The front cover of a robot's upper arm must let the elbow bend by 110°. From the elbow's axis, a round sleeve of 42 mm radius ends at a turning seam 109 mm up, the rear cover meets this one on the arm's centre plane and has screw holes 24 mm to each side, 49 mm up, and a steel plate 2 mm thick has its front face 17 mm ahead of that plane, with a 4.2 mm hole 53 mm up and two 3.4 mm holes 80 mm up, 9 mm to each side. The elbow's barrel has a radius of 29 mm, and the forearm's cover is cut back at 29.5° to its own axis; if the joint overruns, the two covers meet with up to 210 N. Visitors touch it, and 200 are made a year.

At 110° of bend, 70° remain between arm and forearm. The forearm's cover takes 29.5° of that, so I cut this one back at 39°, which leaves 1.5° before they touch. The cut face is closed with the same 2 mm wall as the rest, so an overrun presses on a surface and not on a bare edge.

The shape is sculpted, with bosses inside, and 200 a year don't pay for a mould, so it is sintered in nylon, smoothed and painted. Round the barrel, which stands still against this cover, a 30.5 mm radius leaves a 1.5 mm gap, and the top stops 0.5 mm below the seam.

No screw shows at the front. Three ribbed bosses end 0.1 mm short of the steel plate, so that the halves close on each other first, and their 1.9 mm long spigots enter its holes, which fixes the cover in height and sideways. Two 7 mm posts with 2.4 mm pilot holes take self-tapping screws from the rear cover and draw the halves together.

The model, in CadQuery:

```python
"""Upper arm front. The origin is the shoulder's centre, 212 above the elbow's axis; z points up the arm, and the front faces -y."""

import math
import cadquery as cq

PRINTED_WALL = 2  # head and arm covers of sintered nylon
CLEARANCE = {2.5: 2.9, 3: 3.4, 4: 4.5, 5: 5.5, 6: 6.6}
SMALL_CLINCH_HOLE = 4.2
SMALL = dict(w=30, d=40, rows=(-9, 9, 29), spread=10)
TWIST_SEAM = 103
ELBOW = 212
TWIST_FACE = 102
CHEEK_T, CHEEK_ANCHOR = 2, 57
BARREL_R = 29
BARREL_GAP = 1.5
UPPER_BEVEL = 39
UPPER_POSTS = [(-24, -163), (24, -163)]

# Rows (z, half width, half depth, fullness across, fullness in depth) of a body that is centred both ways.
UPPER_ARM = [(-204, 36, 32, 2.2, 2.2), (-178, 38.5, 35, 2.2, 2.2), (-150, 41, 39, 2.1, 2.1), (-128, 42, 41.5, 2, 2), (-98, 42, 42, 2, 2)]


def eased(rows, count):
    """Rows at even steps, on curves that pass through the given ones and never overshoot them."""
    steps = [math.hypot(b[0] - a[0], max(abs(v - u) for u, v in zip(a[1:3], b[1:3]))) for a, b in zip(rows, rows[1:])]
    rates = [[(v - u) / h for u, v in zip(a, b)] for a, b, h in zip(rows, rows[1:], steps)]
    slopes = [rates[0], *([2 * p * q / (p + q) if p * q > 0 else 0 for p, q in zip(a, b)] for a, b in zip(rates, rates[1:])), rates[-1]]
    out = []
    for i in range(count):
        s, k = i * sum(steps) / (count - 1), 0
        while k < len(steps) - 1 and s > steps[k]:
            s, k = s - steps[k], k + 1
        t, h = s / steps[k], steps[k]
        out.append([(1 + 2 * t) * (1 - t) ** 2 * a + t * (1 - t) ** 2 * h * p + t * t * (3 - 2 * t) * b + t * t * (t - 1) * h * q for a, b, p, q in zip(rows[k], rows[k + 1], slopes[k], slopes[k + 1])])
    return out


def section(z, a, b, nx, ny, count):
    """Points round one section, anticlockwise from its +x side; count to each quarter."""
    fine = [(math.cos(t) ** (2 / nx) if k < 400 else 0, math.sin(t) ** (2 / ny)) for k in range(401) for t in [k * math.pi / 800]]
    run = [0]
    for p, q in zip(fine, fine[1:]):
        run.append(run[-1] + math.dist(p, q))
    quarter, i = [fine[0]], 0
    for k in range(1, count):
        s = run[-1] * k / count
        while run[i + 1] <= s:
            i += 1
        quarter.append([u + (v - u) * (s - run[i]) / (run[i + 1] - run[i]) for u, v in zip(fine[i], fine[i + 1])])
    quarter.append(fine[-1])
    half = quarter + [(-u, v) for u, v in quarter[-2::-1]]
    return [cq.Vector(a * u, b * v, z) for u, v in half + [(-u, -v) for u, v in half[1:-1]]]


def skin(rows, wall=0, rings=12, count=6):
    """The front half of a smooth body through the rows, or with wall the room inside it, which reaches 1 beyond the seam."""
    grid = [section(*row, count) for row in eased(rows, rings)]
    if wall:
        grid = [[p - (ring[(j + 1) % len(ring)] - ring[j - 1]).cross(grid[min(i + 1, rings - 1)][j] - grid[max(i - 1, 0)][j]).normalized() * wall for j, p in enumerate(ring)] for i, ring in enumerate(grid)]
        for k in (0, -1):
            level = sum(p.z for p in grid[k]) / len(grid[k])
            grid[k] = [cq.Vector(p.x, p.y, level) for p in grid[k]]
    edge = 1 if wall else 0
    wires = []
    for ring in grid:
        first, *between, last = [cq.Vector(p.x, -p.y, p.z) for p in ring[: 2 * count + 1]]
        first, last = (cq.Vector(p.x, edge, p.z) for p in (first, last))
        pull = (between[0] - first).Length
        ways = [cq.Vector(0, -pull, 0), cq.Vector(0, pull, 0)]
        curve = cq.Edge.makeSpline([first, *between, last], tangents=ways, parameters=list(range(2 * count + 1)), scale=False)
        wires.append(cq.Wire.assembleEdges([curve, cq.Edge.makeLine(last, first)]))
    return cq.Workplane(obj=cq.Solid.makeLoft(wires))


def bevel(angle, wall=0):
    """What is cut off a limb's front so that the elbow can bend."""
    return (
        cq.Workplane("XY")
        .box(120, 80 + wall, 150, centered=False)
        .translate((-60, -80, -20))
        .rotate((0, 0, 0), (1, 0, 0), angle)
        .translate((0, 0, -ELBOW))
    )


# Where the cover sits on the cheek of its link: (x, z)
row = -TWIST_FACE - SMALL["d"] / 2 - SMALL["spread"]
low = -TWIST_FACE - CHEEK_ANCHOR
left, right = SMALL["rows"][:2]
upper_seats = [(left, row), (right, row)]
level = SMALL["w"] / 2 + CHEEK_T + 0.1

seats = cq.Workplane("XZ").workplane(offset=level)
bosses = seats.pushPoints([(0, low), *upper_seats]).circle(7 / 2).extrude(40)
pins = (
    seats.moveTo(0, low).circle((SMALL_CLINCH_HOLE - 0.3) / 2).extrude(-(CHEEK_T - 0.1))
    .pushPoints(upper_seats).circle((CLEARANCE[3] - 0.3) / 2).extrude(-(CHEEK_T - 0.1))
)
ribs = (
    cq.Workplane("XZ").workplane(offset=level + 1)
    .moveTo(0, (low + row) / 2).rect(2.5, row - low).extrude(60 - level - 1)
    .moveTo((left + right) / 2, row).rect(right - left, 2.5).extrude(60 - level - 1)
)
posts = cq.Workplane("XZ", origin=(0, 2, 0)).pushPoints(UPPER_POSTS).circle(7 / 2).extrude(60)
bores = cq.Workplane("XZ").pushPoints(UPPER_POSTS).circle(2.4 / 2).extrude(9)

room = (
    skin(UPPER_ARM, PRINTED_WALL)
    .cut(posts)
    .cut(bosses)
    .cut(ribs)
    .cut(pins)
    .cut(bevel(UPPER_BEVEL, PRINTED_WALL))
)

span = cq.Workplane("XY", origin=(0, 0, 13 - ELBOW)).rect(800, 800).extrude(ELBOW - 13 - TWIST_SEAM - 0.5)
elbow_room = cq.Workplane("YZ", origin=(-60, 0, -ELBOW)).circle(BARREL_R + BARREL_GAP).extrude(120)

cover = (
    skin(UPPER_ARM)
    .intersect(span)
    .cut(room)
    .cut(bores)
    .cut(bevel(UPPER_BEVEL))
    .cut(elbow_room)
)

result = cover
```
